On the lift shafts of a pallet cart, something has to fix how far the sprocket sits from the bearing, because that sets the chain's line. The shaft is 35 mm there. Measured from the cart's middle, the sprocket's outer face belongs at 215.9 mm and the bearing's inner face at 272.5 mm. The bearing's inner ring is 40 mm outside; beyond that comes its seal, 0.5 mm behind the ring's face. The sprocket's bore has a 1 mm chamfer.

The finished shaft is lowered through a 42 mm wide gap in a steel wall, with your part on it. It turns with the shaft and carries only light end thrust. The same length serves a switch cam on the second shaft. We need 400 a year.

A length of stock tube is all this needs: S235, 40 x 2 mm, sawn to 56.6 mm and blackened. That length is simply 272.5 - 215.9.

The tube's size comes from its two ends. At 40 mm outside it ends level with the edge of the bearing's inner ring. The 36 mm bore slides over the 35 mm shaft. That play lets the tube sit 0.5 mm off centre and reach as far over the seal, but the seal lies 0.5 mm behind the ring's face, so the two don't touch. At the sprocket the bore's chamfer opens to 37 mm, so a ring 1.5 mm wide still bears, or 1 mm at its narrowest when the tube sits off centre, enough for light thrust.

The same 40 mm passes the 42 mm gap in the wall with 1 mm on each side, or 0.5 mm on the tighter side when the tube sits off centre. There is no shoulder, thread or screw, since the bearing and the sprocket hold it between them.

The part in FreeCAD (millimetres):

```python
"""Lift spacer. Z = 0 is the end at the sprocket, 215.9 mm from the cart's middle; Z points outward, to the bearing."""

import FreeCAD as App
import Part
from FreeCAD import Vector

T8 = 7.94
B6206 = (30, 62, 16, 40)
CHAIN_12B = (19.05, 12.07, 11.68, 16.1, 1.8)  # ISO 606: pitch, roller, inside, plate height, plate
CHAIN_12BH = (*CHAIN_12B[:4], 2.4)  # the heavy series, with thicker plates
WALL_X = 255
WALL_OUT = WALL_X + T8
SPACER_TUBE = (40, 2)
END_FLOAT = 0.44
LIFT_LIP = 26  # from the inner wall's outer face to the housing's lip
LIFT_SHOULDER = WALL_OUT + LIFT_LIP - B6206[2] - END_FLOAT
LIFT_PINION = (CHAIN_12BH, 11, 32, 56, 47)


def tooth_width(chain):
    return round(0.93 * chain[2], 1)


LIFT = dict(x=184, collar=21, pinion=LIFT_PINION)
LIFT_FACE_X = LIFT["x"] + LIFT["collar"] + tooth_width(LIFT["pinion"][0])
length = LIFT_SHOULDER - LIFT_FACE_X

d, wall = SPACER_TUBE
part = Part.makeCylinder(d / 2, length)
part = part.cut(Part.makeCylinder(d / 2 - wall, length + 2, Vector(0, 0, -1)))

result = part
Part.show(result)
```
